Needed: the floor plate of a work platform on a tunnel rig, two per rig, 240 a year. It carries people and tools, 250 kg in all, standing anywhere.

Take the platform's upright swing axis as datum, x across and y toward the carrier. The supports below have level tops: ribs 8 mm thick at x = ±230, webs 8 mm thick whose outer faces are at y = -400 and 560, and tubes 50 mm wide centred at x = ±890. The webs end at x = ±920. Railing posts stand round the edge; a bolting head's pedestal, pressed with 20 kN, stands over the front web and the ribs. Two shield columns, 180 × 80 mm, stand at x = ±400, y = -110, each with an eye for a safety harness 700 mm above the plate. The 89 mm post of a davit for 200 kg, tied to the railing, stands at x = -800, y = 10, or mirrored on the other platform.

Eight M16 bolts, 24 mm across flats, lie 236 mm below on a circle of 290 mm, the first on the x axis. They are tightened from above. Hoses and cables come up the axis through a grommet for a 110 mm hole. Expect mud and water.

The plate covers the supports exactly: 1,840 × 960 mm, with 5 mm corner radii. It is welded down, so it also closes the frame below.

The widest open field lies between a rib and an end tube, from the cross tube described below to the rear web, about 630 × 620 mm. With all 2.5 kN on a patch 200 mm across, a simply supported 4 mm plate reaches about 170 MPa and dips some 9 mm. That is springy, but below the 235 MPa yield of mild steel S235, and the welded edges help. Thicker plate would add weight at the far end of a long boom.

Eight holes of 45 mm let a socket down to the M16 bolts. The 110 mm hole in the middle takes the grommet. The pedestal's load passes straight down into the front web and the ribs. The davit's post stands 21 mm from an end tube, where its load bends the plate less than the 2.5 kN do in mid-field.

The shield columns need more than the plate under them: their middles stand 166 mm from a rib. A fall into a harness can pull with 6 kN, even with an absorber in the line. Straight down, that would take bare plate to some 480 MPa, twice its yield. Sideways it would be worse: at 700 mm up, it tips the column with 4.2 kN·m.

So the frame's designer is asked for an 80 × 80 × 4 mm tube under each column, from the rib to the end tube, its top level with theirs, welded all round at both ends before the plate goes on. Its walls lie under the column's long sides, and are welded to the plate from below once that is on. The tube is 631 mm long, so at most 465/631 of the tipping, 3.1 kN·m, goes to one side of the column. A pull along the tube then bends it to about 105 MPa, and a pull across twists it to about 67 MPa in shear, half of what S235 bears. Straight down, the 6 kN make only 25 MPa. The model below is the plate alone, since the tubes belong to the frame. Nobody may hook a harness to a column that lacks its tube.

All of it is one laser-cut sheet without bends, painted after welding. Wet mud on smooth paint is slippery, so the last coat is strewn with coarse grit wherever people tread, and renewed when it wears smooth.

The part in FreeCAD (millimetres):

```python
"""Platform floor."""

import math

import FreeCAD as App
import Part
from FreeCAD import Vector

LARGE_WAY = 110
FLOOR_HALF = 920
FLOOR_FRONT = -400
FLOOR_BACK = 560
FLOOR_T = 4
TURNING_CIRCLE = 290
TURNING_COUNT = 8


def polar(r, angle):
    return r * math.cos(math.radians(angle)), r * math.sin(math.radians(angle))


def turning_bolts():
    """The whole circle, from the x axis on."""
    return [polar(TURNING_CIRCLE / 2, 360 * k / TURNING_COUNT) for k in range(TURNING_COUNT)]


def make_platform_floor():
    """Its last coat is strewn with coarse grit. The frame needs a cross tube under each shield column."""
    floor = Part.makeBox(2 * FLOOR_HALF, FLOOR_BACK - FLOOR_FRONT, FLOOR_T, Vector(-FLOOR_HALF, FLOOR_FRONT, 0))
    corners = [e for e in floor.Edges if e.BoundBox.ZLength > FLOOR_T / 2]
    floor = floor.makeFillet(5, corners)
    holes = [(0, 0, LARGE_WAY)] + [(x, y, 45) for x, y in turning_bolts()]
    return floor.cut([Part.makeCylinder(d / 2, FLOOR_T + 2, Vector(x, y, -1)) for x, y, d in holes])


result = make_platform_floor()
Part.show(result)
```
